- A wall across a power supply's case that makes the fans' air pass through two heat sinks. It is lowered in after them. 1,000 a year.
- Datum: y from the front panel's face, z from the case's underside (mm); the wall stands at x -140.
- Case: floor top z 1, cover z 85, panels at y 5 and 242.5, with floor lips inside them up to z 15, 1 thick.
- Floor studs: M4 at x -148, y 18.5 and 233.25.
- Front sink: y 42 to 76, up to z 68; foot from y 30, up to z 4. Pads on its rear face reach y 76.3.
- Rear sink: y 141.75 to 216.25, up to z 43; feet y 132 to 226, up to z 4.
- Mains board: y 77.5 to 130, top z 10.6; keep 4 above it.
- Harness: a grommet with a 16 neck and a 1.5 groove, at y 105, z 73. It must lift out upward with its leads.

The wall comes down over sinks that are already fixed, so every opening for them is open at the bottom. Around the fins I leave 1 mm: enough to lower it by hand, and little air slips by. Over the sinks' feet the gap is 2 mm. Towards cover and panels it is 0.5 mm, and the lower corners step in to pass the floor lips.

Above the mains board the edge stops at z 15, 4.4 mm clear. Some air leaks through there, which I accept for the insulation. Behind the board the wall comes down to z 6 again, only 1 mm from the board's edge, so the board's copper must end at least 3 mm inside that edge to keep 4 mm there too.

The grommet's groove sets the sheet at 1.5 mm. Its 16 mm hole opens upward through a 10 mm mouth. The rubber squeezes through that, so the harness comes out without unplugging.

I laser-cut the wall from 5052 aluminium and bend two feet, 16 mm long, towards the fans, each with a 4.5 mm hole for its stud. The front foot is 21 mm wide and the rear one 12.5 mm, as much as the sinks' feet leave.

CAD program (FreeCAD, mm):

```python
"""Baffle."""

import math

import FreeCAD as App
import Part
from FreeCAD import Vector

PANEL_T = 5
CLEAR = {3: 3.4, 4: 4.5, 6: 6.6}
CASE_D = 245
CASE_H = 85
T = 1  # sheet
COVER_T = 1.5  # aluminium of cover and baffle, and its bend radius
BACK = CASE_D - COVER_T - T
FLANGE = 15
MAIN_OUTLINE = [(-182, 77.5), (-66, 77.5), (-66, 22), (-24, 22), (-24, 48), (150, 48), (150, 63), (182, 63), (182, 130), (-182, 130)]  # the mains board, in the case's x and y
SINK_FOOT = 3
PRIMARY_AT = (-123, 76)
PRIMARY_DEEP = 34
PRIMARY_TOE = 46
PRIMARY_FINS, PRIMARY_PITCH, PRIMARY_FIRST = 9, 7, 9
PAD_T = 0.3
SECOND_Y = 179
SECOND_H = 42
SECOND_FINS, SECOND_PITCH, SECOND_LEG, SECOND_TOE = 11, 6, 2.5, 47
SINK_TOP = T + SECOND_H
BAFFLE_X, BAFFLE_GAP, BAFFLE_FOOT, BAFFLE_HOLE_AT, BAFFLE_SKIRT = -140, 1, 16, 9.5, 15
BAFFLE_LEGS = [(8, PRIMARY_AT[1] - PRIMARY_TOE - BAFFLE_GAP), (SECOND_Y + SECOND_TOE + BAFFLE_GAP, BACK - 3)]
BAFFLE_STUDS = [(BAFFLE_X + COVER_T - BAFFLE_HOLE_AT, sum(leg) / 2) for leg in BAFFLE_LEGS]
GROMMET_AT, GROMMET_HOLE, GROMMET_MOUTH = (105, 73), 16, 10


def baffle_plate():
    """The upright part, from its bends up: x is the case's y, and y its z."""
    (front, toe), (heel, back) = BAFFLE_LEGS
    low, step, lip, top = T + 2 * COVER_T, T + SINK_FOOT + 2, FLANGE + BAFFLE_GAP, CASE_H - 0.5
    first, last, edge = PANEL_T + 0.5, BACK - 0.5, MAIN_OUTLINE[-1][1] + BAFFLE_GAP
    tips, face = PRIMARY_AT[1] - PRIMARY_DEEP - BAFFLE_GAP, PRIMARY_AT[1] + PAD_T + BAFFLE_GAP
    primary, second = T + PRIMARY_FIRST + (PRIMARY_FINS - 1) * PRIMARY_PITCH + 2 + BAFFLE_GAP, SINK_TOP + BAFFLE_GAP
    near, far = (SECOND_Y + s * (((SECOND_FINS + 1) * SECOND_PITCH + SECOND_LEG) / 2 + BAFFLE_GAP) for s in (-1, 1))
    # the grommet's hole opens through the top edge
    x, y = GROMMET_AT
    left, right = x - GROMMET_MOUTH / 2, x + GROMMET_MOUTH / 2
    neck = y + math.sqrt(GROMMET_HOLE**2 - GROMMET_MOUTH**2) / 2
    below = [(front, low), (toe, low), (toe, step), (tips, step), (tips, primary), (face, primary), (face, BAFFLE_SKIRT), (edge, BAFFLE_SKIRT), (edge, step),
             (near, step), (near, second), (far, second), (far, step), (heel, step), (heel, low), (back, low),
             (back, lip), (last, lip), (last, top), (right, top), (right, neck)]
    above = [(left, neck), (left, top), (first, top), (first, lip), (front, lip), (front, low)]
    grommet = Part.Arc(Vector(right, neck, 0), Vector(x, y - GROMMET_HOLE / 2, 0), Vector(left, neck, 0))
    outline = Part.Wire(
        Part.makePolygon([Vector(*p, 0) for p in below]).Edges
        + [grommet.toShape()]
        + Part.makePolygon([Vector(*p, 0) for p in above]).Edges
    )
    plate = Part.Face(outline).extrude(Vector(0, 0, COVER_T))
    corners = [e for e in plate.Edges if e.BoundBox.ZLength > COVER_T / 2 and e.CenterOfMass.y > low + 0.1]
    return plate.makeFillet(1, corners)


baffle = baffle_plate()

bend = T + 2 * COVER_T  # where the bend meets the upright part
outer, inner = 2 * COVER_T * math.sqrt(0.5), COVER_T * math.sqrt(0.5)
for start, end in BAFFLE_LEGS:
    outside = Part.Arc(
        Vector(start, bend, COVER_T),
        Vector(start, bend - outer, outer - COVER_T),
        Vector(start, T, -COVER_T),
    )
    foot = Part.makePolygon([
        Vector(start, T, -COVER_T),
        Vector(start, T, COVER_T - BAFFLE_FOOT),
        Vector(start, T + COVER_T, COVER_T - BAFFLE_FOOT),
        Vector(start, T + COVER_T, -COVER_T),
    ])
    inside = Part.Arc(
        Vector(start, T + COVER_T, -COVER_T),
        Vector(start, bend - inner, inner - COVER_T),
        Vector(start, bend, 0),
    )
    root = Part.makePolygon([
        Vector(start, bend, 0),
        Vector(start, bend + 0.5, 0),
        Vector(start, bend + 0.5, COVER_T),
        Vector(start, bend, COVER_T),
    ])
    profile = Part.Wire([outside.toShape()] + foot.Edges + [inside.toShape()] + root.Edges)
    leg = Part.Face(profile).extrude(Vector(end - start, 0, 0))
    baffle = baffle.fuse(leg).removeSplitter()

holes = [
    Part.makeCylinder(CLEAR[4] / 2, T + COVER_T, Vector(y, 0, x - BAFFLE_X), Vector(0, 1, 0))
    for x, y in BAFFLE_STUDS
]

result = baffle.cut(holes).removeSplitter()
Part.show(result)
```
